- Job: one of two electrodes on top of a robot mower. Rain that bridges them tells the mower to go home.
- Datum: floor of a small drained pocket, z = 0, in mm. The two pins stand 9 apart.
- The pocket's rim is at most 5 above its floor. The pin must stand clear of it, so that drops reach it from all sides and it can be wiped.
- On the floor lies a steel washer, 6 across, 0.5 thick, with a 3.2 hole.
- Below the floor are 10.5 of plastic with a 3.2 hole, then a sealing washer 1 thick, a ring terminal 0.8 thick and an M3 locknut 4 high.
- Signal current only. Always wet or dirty in season.
- 8,000 a year.

A headed pin with a rolled thread suits 8,000 a year: it comes from wire with almost no waste. Stainless 304, passivated, stands the standing water.

Below its shoulder the pin is M3 for 18 mm. Washer, plastic, seal, terminal and nut add up to 0.5 + 10.5 + 1 + 0.8 + 4 = 16.8 mm, so the thread passes right through the nut's locking ring.

Above, the pin is 4 mm thick. The step from 4 to 3 mm is the shoulder that clamps on the steel washer, which spreads the load over the plastic. The pin is 9.5 mm high, so its top is 10 mm above the floor and at least 5 mm clear of the rim.

A 5 mm head, 1.5 mm high, ends it, with a broken edge. Between two heads 4 mm remain.

A slot across the head's top, 0.9 mm wide and 0.9 mm deep, takes a screwdriver with a 0.8 mm blade, which holds the pin while the nut is tightened. A pin that is round and smooth all over is turned along by the locknut's locking ring, and its nut can't be tightened unless pliers grip the head. The slot is sawn after heading, before the pin is passivated, and leaves 0.6 mm of the head's height under it.

The model, in build123d:

```python
"""Rain pin. z = 0 is its shoulder, which lies on the washer, 0.5 above the pocket's floor; z points up."""

from functools import cache
from build123d import *

RAIN_PIN_D, RAIN_PIN_HIGH, RAIN_HEAD = 4, 9.5, (5, 1.5)
RAIN_THREAD = 18
RAIN_SLOT = (0.9, 0.9)  # width and depth, for a 0.8 mm screwdriver


def outline(points, radius=0):
    wire = Wire.make_polygon(points)
    return wire.fillet_2d(radius, wire.vertices()) if radius > 0 else wire


def turned(*profile):
    """A profile of (radius, z) points, revolved about z; a third number rounds that corner."""
    section = Face(outline([(r, 0, z) for r, z, *_ in profile]))
    for r, z, radius in (point for point in profile if len(point) > 2):
        section = section.fillet_2d(radius, section.vertices().sort_by_distance((r, 0, z))[:1])
    return Solid.revolve(section, 360, Axis.Z)


def rain_pin_profile(shank):
    r, head, top = RAIN_PIN_D / 2, RAIN_HEAD[0] / 2, RAIN_PIN_HIGH
    return [(0, -RAIN_THREAD), (shank / 2, -RAIN_THREAD), (shank / 2, 0), (r, 0), (r, top - RAIN_HEAD[1]), (head, top - RAIN_HEAD[1]), (head, top - 0.8), (head - 0.3, top - 0.3), (head - 1, top), (0, top)]


@cache
def make_rain_pin():
    with BuildPart() as pin:
        add(turned(*rain_pin_profile(3)))  # M3
        with Locations((0, 0, RAIN_PIN_HIGH)):  # the slot, by which the pin is held while its nut is tightened
            Box(2 * RAIN_HEAD[0], *RAIN_SLOT, align=(Align.CENTER, Align.CENTER, Align.MAX), mode=Mode.SUBTRACT)
    return pin.part


result = make_rain_pin()
```
